Plate between pump and valve cover in a boat toilet. One rubber flap closes against it; a second one swings through it. Datum: plate centre, x across, y up.
- It drops into a recess 37 x 73 mm, 3 mm deep, with a ledge 1 to 1.5 mm wide all round and a post 8 x 2.6 mm at the centre. A rubber sheet clamps it from the front.
- Delivery flap: 22 mm square, centred at y 18, on the front face, opening forward. Water goes on through a 13.5 mm bore.
- Inlet flap: 22 mm square, centred at y −18, opening backward through the plate by 23 degrees, with a 19 mm button on it.
- Flow: 0.19 litre in 0.6 s; back pressure up to 1 bar on the delivery flap.
- Sea water; 10,000 a year.

Back pressure must not bend the plate away from its flap, and the face must stay flat. Acetal does both without swelling, and a plain plate is easily moulded. It is 36.6 x 72.6 x 3 mm: flush in the recess, with 0.2 mm of play on each side.

The delivery port is 13 mm across. At 0.19 litre in 0.6 s the water passes at about 2.4 m/s. A larger port would gain little, because a 13.5 mm bore follows it. The 22 mm flap overlaps the port by 4.5 mm on each side, a generous sealing band.

For the inlet flap I cut a 29 mm square opening, 3.5 mm clear of the flap on each side, so that it can't catch as it swings. The bars beside the opening are only 3.8 mm wide, but the ledge backs their edges and the post supports the web between the two openings.

The part in OpenSCAD (millimetres):

```openscad
// Valve seat.

$fn = 96;

TOP_Z = 283;
CHEST_Z = 204;
CHEST_W = 40;
CHEST_H = TOP_Z - CHEST_Z;
VALVE_Y = 18;
VALVE_D = 13;
VALVE_ROOM = 29;
PLATE_T = 3;

module rounded_rect(size, r) {
    offset(r = r)
        offset(delta = -r)
            square(size, center = true);
}

module plate() {
    rounded_rect([CHEST_W - 3.4, CHEST_H - 6.4], 1);
}

module bore() {
    translate([0, VALVE_Y])
        circle(d = VALVE_D);
}

module room() {
    translate([0, -VALVE_Y])
        rounded_rect([VALVE_ROOM, VALVE_ROOM], 2);
}

linear_extrude(height = PLATE_T)
    difference() {
        plate();
        bore();
        room();
    }
```
